- Two identical sleeves on a ball screw's 15 mm journal, one on each side of the thrust bearings. Each passes clamp load into an inner ring and gives a 20 mm shaft seal its running surface.
- Measured from the bearing face: on the outer side the seal and its holder end at 9.3 mm, and a 25 mm locknut presses on the sleeve and must not touch them. On the inner side the seal ends at 5 mm, and the screw's 20 mm shoulder presses on the sleeve.
- 3,000 rpm, greased; up to 3 kN thrust besides the nut's preload.
- 1,200 a year.

The length comes from the outer side: 10 mm puts the locknut 0.7 mm clear of the seal holder. The inner side needs only more than 5, so the same sleeve serves there.

At 3,000 rpm the lip runs at π x 0.02 x 50 = 3.1 m/s and would groove soft steel. I turn the sleeve from C45, harden it to 50 HRC and grind the seal's track. The end faces are ground as well, since faces out of square would tilt the inner rings.

The bore is 15.04 mm, a close sliding fit. Chamfers of 0.3 mm lead the seal lip on and leave about 103 mm² of end face, so 3 kN adds 29 MPa.

CAD program (CadQuery, mm):

```python
"""Spacer."""

import cadquery as cq

FINE_EDGE = 0.3
JOURNAL_D = 15
SEAL = (20, 26, 4)
SPACER_L = 10
SLIP = 0.04  # play of a pilot

bore, rim = JOURNAL_D + SLIP, SEAL[0]
result = (
    cq.Workplane("XY")
    .circle(rim / 2)
    .circle(bore / 2)
    .extrude(SPACER_L)
    .edges("%CIRCLE")
    .chamfer(FINE_EDGE)
)
```
